A drone's parachute is thrown out by a coil spring that stays cocked for months, pushing with 148 N, and this part holds it down until a bolt is drawn. The spring's top lies 106.4 mm above the axis of the bolt, a 4.96 mm stainless pin that slides out sideways; the spring is 19 mm outside and 15 mm inside, and below it the way to the bolt is a slot of 15 x 4 mm. The part must let the bolt slide under full load without seizing, and then fly up with the piston. Twenty are needed a year.

A load that lasts for months would make plastic creep, so only metal is stretched by it: a flat T whose head lies across the spring and whose stem hangs on the bolt. Phosphor bronze slides on stainless steel without galling, which matters when a small servo has to draw the bolt under load.

It is laser cut from 1.9 mm sheet, and the eye is drilled in a jig. The stem is 10 mm wide and passes both spring and slot freely. Beside the 5.2 mm eye, 148 N / (4.8 x 1.9 mm) gives 16 MPa.

The head is 20 mm long, to span the spring's coil, and 4 mm high. Each side bends over about 3.5 mm, which gives some 50 MPa. The eye's centre lies 106.28 mm below the head, because the eye's play is taken up on one side when the spring pulls.

The part in build123d (millimetres):

```python
"""Sear. Its head lies on the spring at y = 0 and its eye hangs on the bolt, so that only metal is stretched while the ejector is cocked."""

from build123d import *

PIN_D = 5
CAN_FLOOR = 2.4
EJECTOR_SPRING = dict(wire=2, outer=19, coils=38, free=272, fitted=98)  # 148 N cocked; it still presses when the piston has stopped
CROWN_Z = CAN_FLOOR + EJECTOR_SPRING["fitted"]
SEAR_W, SEAR_T, SEAR_HEAD, SEAR_EYE = 10, 1.9, (20, 4), 5.2
BLOCK_H = 12
BOLT_Z = -BLOCK_H / 2
PIN_PLAY = 0.04
CUT = Mode.SUBTRACT
SEAR_DROP = CROWN_Z - BOLT_Z - (SEAR_EYE - PIN_D + PIN_PLAY) / 2

with BuildPart() as sear:
    with BuildSketch():
        Rectangle(*SEAR_HEAD, align=(Align.CENTER, Align.MIN))
        Rectangle(SEAR_W, SEAR_DROP, align=(Align.CENTER, Align.MAX))
        with Locations((0, -SEAR_DROP)):
            Circle(SEAR_W / 2)
            Circle(SEAR_EYE / 2, mode=CUT)
    extrude(amount=SEAR_T)

result = sear.part
```
